A servo motor's rear end plate has to carry the shaft's rear bearing, the encoder and the encoder's cover. Stations run rearward from the motor's mounting face, and angles anticlockwise from the right, seen from behind with the motor upright.

- Frame: outside, a cross 130 mm high and wide on a 128 mm round, its blocks 80 mm wide above and below and 74 mm at the sides, which the plate continues; ends at station 110 with a 118 H7 bore, to be sealed; four M6 screws at radius 66, at 30° and every 90°.
- Bearing 20 × 47 × 14 at stations 96 to 110. It carries 350 N, its outer ring must slide, and a wave washer 2.2 mm high pushes it forward.
- A coupling 14.1 mm across turns through the middle.
- Encoder foot: 79.96 mm across, on a face at station 115; two M3 screws at radius 35.8, at 45° and 225°, reaching 5 mm in.
- Cover: four M4 screws at radius 53, at 45° and every 90°, reaching 4.7 mm in; its gasket opens at radius 43.8.
- Winding ends at station 104.5, between radii 40 and 53.
- IP67; 20,000 a year.

Hub, ribs and registers on both sides of one plate suit a die casting. I use A380, turn all fits, with the spigot and the bearing's seat in one chucking so that they run true, and paint the outside.

The bearing sits in a hub with a 4 mm wall that reaches forward inside the winding, which saves length. Its seat is 47.02 mm, so the outer ring slides, and its floor lies 2.2 mm behind the bearing for the washer. A 16 mm hole clears the coupling by about 1 mm.

The spigot is 117.96 mm, with a groove 2 mm wide and 1.15 mm deep for an O-ring of 1.5 mm cord. On the rear, a ring 3 mm high centres the encoder in its 80 mm bore; its outside, 87 mm, stays within the gasket.

The plate is 3.5 mm thick between ribs, too thin for blind threads. Four ribs at 45°, 7.5 mm wide, bring it to 8 mm and take them, so no cover screw opens a way into the winding. They stop 2.5 mm short of the coils.

CAD program (build123d, mm):

```python
"""Rear bracket."""

import math
from functools import cache
from build123d import *

FLANGE = 130
HALF = FLANGE / 2
CORNER_R = 66
CORNER_ANGLE = 30
CLEAR = {2: 2.2, 2.5: 2.7, 3: 3.4, 4: 4.5, 5: 5.5, 6: 6.6}  # clearance holes
PITCH = {2: 0.4, 2.5: 0.45, 3: 0.5, 4: 0.7, 5: 0.8, 6: 1}
TAP_ROOM = 1.6  # pitches drilled under a blind thread
FRAME_END, SHELL_R = 110, 64
TOP_W, TOP_FOOT = 80, (41.5, 48)  # the blocks above and below
SIDE_W, SIDE_FOOT = 74, (50, 39)  # the blocks at the sides
REAR_BORE_D = 118
STOCK = 0.8
CHAMFER = 0.5
GROOVE_W = 2
GROOVE_DEPTH = 1.15
SPIGOT_PLAY = 0.04
REAR_SPIGOT_END, REAR_GROOVE_Z, REAR_WEB_Z, REAR_HUB_R, REAR_HUB_Z = 104.5, 106.3, 111.5, 27.5, 95.5
REAR_END, REAR_HOLE_D, REAR_RIB_Z, REAR_RIB_W, RIB_THREAD = 115, 16, 107, 7.5, 5.8  # the ribs take the blind threads of encoder and cover
REGISTER_IN_D, REGISTER_OUT_D, REGISTER_END = 80, 87, 118
REAR_BEARING, REAR_BEARING_Z = (20, 47, 14), 96
WAVE_H = 2.2
WAVE_Z = REAR_BEARING_Z + REAR_BEARING[2]
LUG_R = 53
LUG_ANGLE = 45
FOOT_SCREW_R = 35.8
UP, DOWN = (Align.CENTER, Align.CENTER, Align.MIN), (Align.CENTER, Align.CENTER, Align.MAX)


def polar(radius, angle):
    return radius * math.cos(math.radians(angle)), radius * math.sin(math.radians(angle))


def circle_of(radius, count, start=0):
    return [polar(radius, start + k * 360 / count) for k in range(count)]


def lean(depth, angle):
    return depth * math.tan(math.radians(angle))


def station(z):
    return Plane.XY.offset(z)


def outline(points, plane=Plane.XY):
    """A polygon, anticlockwise; a third number rounds that corner."""
    with BuildSketch(plane) as sketch:
        Polygon(*[p[:2] for p in points], align=None)
        for x, y, radius in (p for p in points if len(p) == 3):
            fillet(sketch.vertices().sort_by_distance((x, y, 0))[0], radius)
    return sketch.sketch


def section(points):
    """Half a section through the axis, from (radius, station) corners."""
    return outline(points, Plane.XZ)


def mirrored(points):
    """An outline from its half above the x axis."""
    return [(p[0], -p[1], *p[2:]) for p in points] + points[::-1]


def peg(diameter, z0, z1, draft):
    """A drafted boss or core pin, of that diameter at its tip z1."""
    with BuildPart() as part:
        revolve(section([(0, z0), (diameter / 2 + lean(abs(z1 - z0), draft), z0), (diameter / 2, z1), (0, z1)]), Axis.Z)
    return part.part


def drafted(sketch, height, angle):
    """A sketch raised along z, its flanks leaning in."""
    with BuildPart() as part:
        extrude(sketch, height, dir=(0, 0, 1))
        flanks = part.faces().filter_by(lambda face: abs(face.normal_at().Z) < 0.01)
        draft(flanks, station(sketch.center().Z), math.copysign(angle, height))
    return part.part


def cores(sketch, depth, angle, floor):
    """The die's cores for pockets: drafted, with round floors. A negative depth goes toward the mounting face."""
    with BuildPart() as part:
        for pocket in sketch.faces():
            core = drafted(pocket, depth, angle)
            add(core.fillet(floor, core.edges().group_by(Axis.Z)[-1 if depth > 0 else 0]))
    return part.part


def tap_drill_depth(size, thread):
    return round(thread + TAP_ROOM * PITCH[size], 1)


def blind_thread(size, thread):
    """A tapped hole with a flat floor, down from z = 0."""
    with BuildPart() as hole:
        Cylinder(size / 2, thread, align=DOWN)
        Cylinder((size - PITCH[size]) / 2, tap_drill_depth(size, thread), align=DOWN)
    return hole.part


CORNER_SCREWS = circle_of(CORNER_R, 4, CORNER_ANGLE)
COVER_SCREWS = circle_of(LUG_R, 4, LUG_ANGLE)
FOOT_SCREWS = circle_of(FOOT_SCREW_R, 2, LUG_ANGLE)


def body_outline(z):
    """The cross that the frame and both brackets share, relieved at the corners for the mounting bolts."""
    with BuildSketch(station(z)) as sketch:
        Circle(SHELL_R)
        for tip, foot in (((TOP_W / 2, HALF), TOP_FOOT), ((HALF, SIDE_W / 2), SIDE_FOOT)):
            quarter = sorted([tip, foot], key=lambda p: -p[0])
            Polygon(*mirrored([(-x, y) for x, y in quarter] + quarter[::-1]), align=None)
        with Locations(*CORNER_SCREWS):
            Circle(6.5)
        fillet(sketch.vertices().filter_by(lambda v: abs(v.X) < HALF - 1), 1.5)
        fillet(sketch.vertices().filter_by(lambda v: abs(v.X) > HALF - 0.1), 0.6)
    return sketch.sketch


def between_ribs(z, hub_r, rim_r, count, angle, width):
    """The pockets between a hub, a rim and the ribs that tie them"""
    with BuildSketch(station(z)) as sketch:
        Circle(rim_r)
        Circle(hub_r, mode=Mode.SUBTRACT)
        with PolarLocations(0, count, angle):
            Rectangle(rim_r + 1, width, align=(Align.MIN, Align.CENTER), mode=Mode.SUBTRACT)
        fillet(sketch.vertices(), 3)
    return sketch.sketch


def spigot(bore_d, root_z, end_z, groove_z):
    """A spigot from its end to its root, with a lead-in and the groove of its O-ring."""
    r, way = (bore_d - SPIGOT_PLAY) / 2, math.copysign(1, root_z - end_z)
    near, far = sorted((groove_z, groove_z + GROOVE_W), key=lambda z: way * z)
    return [(r - CHAMFER, end_z), (r, end_z + way * CHAMFER), (r, near), (r - GROOVE_DEPTH, near), (r - GROOVE_DEPTH, far), (r, far), (r, root_z)]


OUTSIDE_R = 88  # clear of the plate's corners
REAR_SPIGOT = spigot(REAR_BORE_D, FRAME_END, REAR_SPIGOT_END, REAR_GROOVE_Z)
REAR_SEAT_R, REAR_FLOOR_Z = REAR_BEARING[1] / 2 + 0.01, WAVE_Z + WAVE_H  # the outer ring slides
REAR_SEAT = [(REAR_SEAT_R + CHAMFER, REAR_HUB_Z), (REAR_SEAT_R, REAR_HUB_Z + CHAMFER), (REAR_SEAT_R, REAR_FLOOR_Z), (REAR_HOLE_D / 2, REAR_FLOOR_Z), (REAR_HOLE_D / 2, REAR_END)]
REGISTER_INSIDE = [(REGISTER_IN_D / 2 + CHAMFER, REGISTER_END), (REGISTER_IN_D / 2, REGISTER_END - CHAMFER), (REGISTER_IN_D / 2, REAR_END), (REAR_HOLE_D / 2, REAR_END)]
REGISTER_OUTSIDE = [(REGISTER_OUT_D / 2 - CHAMFER, REGISTER_END), (REGISTER_OUT_D / 2, REGISTER_END - CHAMFER), (REGISTER_OUT_D / 2, REAR_END), (OUTSIDE_R, REAR_END)]


@cache
def rear_bracket_casting():
    """As it leaves the die, which parts at the face toward the frame."""
    s, rim, hole, inner, outer = STOCK, REAR_BORE_D / 2, REAR_HOLE_D / 2 - STOCK, REGISTER_IN_D / 2, REGISTER_OUT_D / 2
    face, back = FRAME_END - s, REAR_END + s
    with BuildPart() as casting:
        add(drafted(body_outline(face), back - face, 2))
        with Locations(station(face)):
            Cylinder(rim - 1, back - face, align=UP, mode=Mode.SUBTRACT)
        revolve(section([
            (hole, REAR_FLOOR_Z - s), (REAR_SEAT_R - s - 0.3, REAR_FLOOR_Z - s, 0.8), (REAR_SEAT_R - s + 0.45, REAR_HUB_Z - s), (REAR_HUB_R, REAR_HUB_Z - s), (REAR_HUB_R + 0.7, REAR_RIB_Z, 0.8),
            (rim - 3.8, REAR_RIB_Z, 0.8), (rim - 3.4, REAR_SPIGOT_END - s), (rim + s - 0.3, REAR_SPIGOT_END - s), (rim + s, face, 0.8), (rim + 3, face), (rim + 3, back),
            (outer + s, back, 0.8), (outer + s - 0.3, REGISTER_END + s), (inner - s + 0.3, REGISTER_END + s), (inner - s, back, 0.8), (hole - 0.4, back)]), Axis.Z)
        add(cores(between_ribs(REAR_RIB_Z, REAR_HUB_R + 1.6, rim - 4.7, 4, LUG_ANGLE, REAR_RIB_W), REAR_WEB_Z - REAR_RIB_Z, 5, 1.5), mode=Mode.SUBTRACT)
        with Locations(*CORNER_SCREWS):
            add(peg(CLEAR[6] - 1.4, back, face, 4), mode=Mode.SUBTRACT)
    return casting.part


before, behind, inside = REAR_HUB_Z - 2, REGISTER_END + 2, REAR_BORE_D / 2 - 7
with BuildPart() as bracket:
    add(rear_bracket_casting())
    revolve(section([(0, before), (0, behind), (OUTSIDE_R, behind), *REGISTER_OUTSIDE[::-1], *REGISTER_INSIDE[:-1], *REAR_SEAT[::-1], (inside, REAR_HUB_Z),
                     (inside, REAR_SPIGOT_END), *REAR_SPIGOT, (OUTSIDE_R, FRAME_END), (OUTSIDE_R, before)]), Axis.Z, mode=Mode.SUBTRACT)
    with Locations(station(REAR_END)), Locations(*CORNER_SCREWS):
        Hole(CLEAR[6] / 2)
    for places, size in ((COVER_SCREWS, 4), (FOOT_SCREWS, 3)):
        with Locations(station(REAR_END)), Locations(*places):
            add(blind_thread(size, RIB_THREAD), mode=Mode.SUBTRACT)

result = bracket.part
```
